Robot upper arm, 2,000 a year. Datum: shoulder axis, z up the arm, x forward, left face y = 0.

- Shoulder horn: 8 mm hub from the left; 20 mm disc with its left face at y = -2; four M3 threads on a 14 mm circle, turned 25°.
- Right support: a fixed cheek stands inside the arm, y = -13.5 to -15.5. Its 4 mm axle carries a flanged bearing, 11 mm outside, flange from y = -22 outward. Leaning fully forward, the cheek fills the front to z = 8. Leaning fully back, the right wall's rear edge meets a stop on the cheek: a 7 mm screw head, which then stands at (-9.8, 8.9).
- Elbow at z = 102: a 31 mm hub, y = -2 to -20, with a 13.47 mm barrel and three M3 screws on a 23 mm circle. Its right face needs access. The forearm and its link sweep past, as near as 0.8 mm off the left face. Behind, from 22 mm off the elbow and off the elbow servo's shaft, their screw heads reach in to y = -2.2.
- Elbow servo: shaft at (-5.5, 47.3), case 40.4 x 20, centred 10.1 above the shaft, ears on the left face, 27.5 deep, leaning 12.5° forward. Its four ear holes are 49.5 x 10 apart, and its lead leaves the lower end at y = -23.
- Lead clip: on an M3 post inside the right wall, at (-19.5, 86.5).

Both servos stall at 2.38 N m.

The arm is gripped at two planes about 20 mm apart, with a fixed cheek between them. A channel does that in one piece. It is 2 mm 5052-H32, laser-cut and folded twice at 2 mm inside radius, 22 mm wide and 18 mm inside.

The web is at the front and starts about 9 mm above the shoulder axis, so the cheek passes under it when the arm leans forward. The left wall takes the horn: an 8.1 mm hole centres it, and four screws share the stall torque at 2.38 / (4 × 0.007) = 85 N each. The right wall has a reamed 10.99 mm seat, so the bearing presses in.

At the elbow the hub bolts to the left wall, centred by a 13.5 mm hole. The screws are countersunk, because the forearm sweeps over them. The right wall is cut away to a 17 mm radius, which leaves the hub's face open.

The servo passes through windows in both walls. Holes that must line up are made after folding.

The model, in build123d:

```python
"""Upper arm. A channel: the outer (right) wall lies on z = 0, the web and the inner (left) wall hang below it.

Here y runs up the arm and z points to the right; z = 0 is the brief's y = -20.
"""

from math import cos, radians, sin, sqrt
from build123d import *

UPPER_ARM = 102  # shoulder to elbow
SHEET = 2
BEND_R = 2
SETBACK = BEND_R + SHEET  # a square bend takes this much off the outside
M2, M2_5, M3, M4 = 2, 2.5, 3, 4
CLEAR = {M2: 2.4, M2_5: 2.9, M3: 3.4, M4: 4.5}
AXLE_HOLE = {M3: 3.2, M4: 4.1}
SPARE_HOLE = 3.2
COUNTERSINK = 6.72
PRESS, SEAT_LEAD = 0.01, 0.3  # more interference would pinch the small bearings: flanges and axles hold them captive
SERVO_L, SERVO_W, SERVO_AXIS = 40.4, 20, 10.1
SERVO_MID = SERVO_AXIS - SERVO_L / 2
SERVO_HOLE_X = 49.5
SERVO_HOLE_Y = 10
SERVO_PLAY, RIB_NOTCH = 0.5, (4, 3)
HORN_HUB_D = 8
HORN_PCD = 14
SERVO_HOLES = [(SERVO_MID + i * SERVO_HOLE_X / 2, j * SERVO_HOLE_Y / 2) for i in (1, -1) for j in (1, -1)]
F694 = (4, 6.2, 9.2, 11, 4, 12.5, 1)
F694_SEAT = F694[3] - PRESS
ARM_GAP = 18
ARM_W = ARM_GAP + 2 * SHEET
WEB_X, WEB_TILT, WEB_FROM, WEB_TO = 15, 5, 10.5, 93
ARM_NOSE_R, ARM_HORN_R, SHOULDER_HORN_TURN, HORN_PILOT = 8, 11, 25, HORN_HUB_D + 0.1
ARM_STANDOFFS = [(15, 82.5), (10.5, 29.5)]
LEAD_POST = (-19.5, 86.5)
HUB_D = 31
HUB_RECESS_R = 17
HUB_INNER_PCD = 23
HUB_PILOT = 13.5
HUB_INNER_TURN = 105
LINK = 55
HUB_TAB, HUB_TAB_ANGLE = 5, 72
ELBOW_SERVO_X, ELBOW_SERVO_TILT = -5.5, 12.5
ELBOW_SERVO_Z = UPPER_ARM - sqrt(LINK**2 - ELBOW_SERVO_X**2)
UP = (0, 0, 1)
DOWN = (0, 0, -1)
HANGING = (Align.CENTER, Align.CENTER, Align.MAX)


def polar(radius, angle, centre=(0, 0)):
    return (centre[0] + radius * cos(radians(angle)), centre[1] + radius * sin(radians(angle)))


def circle_of(diameter, count, start=0, centre=(0, 0)):
    return [polar(diameter / 2, start + k * 360 / count, centre) for k in range(count)]


def outline(corners, radius=1):
    """A polygon with rounded corners; a corner's third number is its own radius."""
    with BuildSketch() as shape:
        Polygon(*[corner[:2] for corner in corners], align=None)
        for x, y, *own in corners:
            if r := own[0] if own else radius:
                fillet(shape.vertices().sort_by_distance((x, y, 0))[0], r)
    return shape.sketch


def window(x0, x1, y0, y1, radius=0):
    return outline([(x0, y0), (x1, y0), (x1, y1), (x0, y1)], radius)


def holes(diameter, places):
    """Cuts round holes in the sketch that is being drawn."""
    with Locations(*places):
        Circle(diameter / 2, mode=Mode.SUBTRACT)


def seats(diameter, depth, *places):
    """Reamed holes with a lead-in chamfer, as a body to subtract."""
    with BuildPart() as tool:
        with Locations(*places):
            Cylinder(diameter / 2, depth, align=HANGING)
            Cone(diameter / 2, diameter / 2 + SEAT_LEAD, SEAT_LEAD, align=HANGING)
    return tool.part


def bend_line(point, outward):
    """Where a sheet that lies on z = 0 starts to bend: y points to the flange, x along the line."""
    return Plane(origin=(*point, 0), x_dir=(*polar(1, outward - 90), 0), z_dir=UP)


def bend_axis(line, angle):
    return Axis(line.origin + line.z_dir * (SETBACK if angle > 0 else -BEND_R), line.x_dir * (1 if angle > 0 else -1))


def bend(line, angle, spans):
    """The bent metal along those spans of the line; a positive angle folds up."""
    with BuildPart() as metal:
        with BuildSketch(Plane(line.origin, x_dir=line.x_dir, z_dir=-line.y_dir)):
            for start, end in spans:
                add(window(start, end, 0, SHEET))
        revolve(axis=bend_axis(line, angle), revolution_arc=abs(angle))
    return metal.part


def flange(line, angle, beyond=0):
    """The plane of the flange after a bend, with y = 0 that far beyond the bend's end."""
    axis = bend_axis(line, angle)
    origin = Vertex(*line.origin).rotate(axis, abs(angle)).center()
    z_dir = line.z_dir.rotate(Axis((0, 0, 0), axis.direction), abs(angle))
    return Plane(origin + z_dir.cross(line.x_dir) * beyond, x_dir=line.x_dir, z_dir=z_dir)


def servo_window(notch=RIB_NOTCH):
    """The cut-out for a standard servo (40 x 20 case), with a notch in the middle of each end."""
    with BuildSketch() as cut:
        with Locations((SERVO_MID, 0)):
            Rectangle(SERVO_L + SERVO_PLAY, SERVO_W + SERVO_PLAY)
            RectangleRounded(SERVO_L + 2 * notch[0], notch[1], 1)
    return cut.sketch


def placed(place, points):
    return [tuple((place * Pos(*point)).position)[:2] for point in points]


ELBOW_BAY = Location((ELBOW_SERVO_X, ELBOW_SERVO_Z), -90 - ELBOW_SERVO_TILT)
ELBOW_EARS = placed(ELBOW_BAY, SERVO_HOLES)
SHOULDER_HORN_SCREWS = circle_of(HORN_PCD, 4, SHOULDER_HORN_TURN)

web_start = polar(WEB_X - SETBACK, -WEB_TILT)
low, high = [(*polar(run, 90 - WEB_TILT, web_start), 0) for run in (WEB_FROM, WEB_TO)]
edge, span, web = bend_line(web_start, -WEB_TILT), (-WEB_TO, -WEB_FROM), ARM_W - 2 * SETBACK
elbow = (0, UPPER_ARM)
with BuildPart() as arm:
    with BuildSketch() as wall:
        add(outline([(0, 0, 0), (*polar(ARM_NOSE_R, -20), 0), low, high, (16.5, 104, 0), (0, UPPER_ARM, 0), (-13, 112, 0), (-28.5, 107.5), (-30.5, 102.5),
                     (-27.5, 84.5), (-25.5, 81.5), (-26, 79), (-22, 56), (-20, 39), (-17.5, 29), (-15.5, 21.5), (-11, 19.5), (-4, 5, 0)]))
        Circle(ARM_NOSE_R)
        holes(2 * HUB_RECESS_R, [elbow])
        fillet([wall.vertices().sort_by_distance((*polar(HUB_RECESS_R, a, elbow), 0))[0] for a in (0, 145)], 0.4)
        with Locations(ELBOW_BAY):
            add(servo_window((6.5, 3)), mode=Mode.SUBTRACT)
            add(window(SERVO_AXIS - 2, SERVO_AXIS + 10, -4, 4, 1), mode=Mode.SUBTRACT)  # the lead turns in here
        holes(CLEAR[M3], [*ARM_STANDOFFS, LEAD_POST])
        holes(SPARE_HOLE, ELBOW_EARS[2:])  # for the key
    extrude(amount=SHEET)
    add(bend(edge, -90, [span]))
    with BuildSketch(flange(edge, -90)):
        add(window(*span, 0, web))
    extrude(amount=SHEET)
    add(bend(flange(edge, -90, web), -90, [span]))
    with BuildSketch(Plane.XY.offset(-ARM_GAP - SHEET)):
        add(outline([(-ARM_HORN_R, 0, 0), (ARM_HORN_R, 0, 0), low, high, (14.5, 106, 0), (-15, 104, 0), (-12, 90, 6), (-11.5, 76, 6), (-21, 46, 6), (-20, 33, 6), (-12, 22, 6)]))
        Circle(ARM_HORN_R)
        with Locations(elbow):
            Circle(HUB_D / 2)
            with PolarLocations(HUB_D / 2 - 1, 1, HUB_TAB_ANGLE):
                RectangleRounded(HUB_TAB, HUB_TAB, 0.8)
        with Locations(ELBOW_BAY):
            add(servo_window((3, 3)), mode=Mode.SUBTRACT)
            add(window(SERVO_AXIS - 2, SERVO_AXIS + 4.8, -2.5, 2.5, 0.5), mode=Mode.SUBTRACT)  # passes the servo's grommet
        holes(HORN_PILOT, [(0, 0)])
        holes(AXLE_HOLE[M3], SHOULDER_HORN_SCREWS)
        holes(AXLE_HOLE[M3], ELBOW_EARS)
        holes(CLEAR[M3], ARM_STANDOFFS)
    extrude(amount=SHEET)
    add(seats(F694_SEAT, SHEET, (0, 0, SHEET)), mode=Mode.SUBTRACT)
    add(seats(HUB_PILOT, SHEET, (*elbow, -ARM_GAP)), mode=Mode.SUBTRACT)
    with Locations(*[Plane((*screw, SHEET - ARM_W), z_dir=DOWN) for screw in circle_of(HUB_INNER_PCD, 3, HUB_INNER_TURN, elbow)]):
        CounterSinkHole(CLEAR[M3] / 2, COUNTERSINK / 2, SHEET, 90)  # the forearm sweeps over these heads

result = arm.part
```
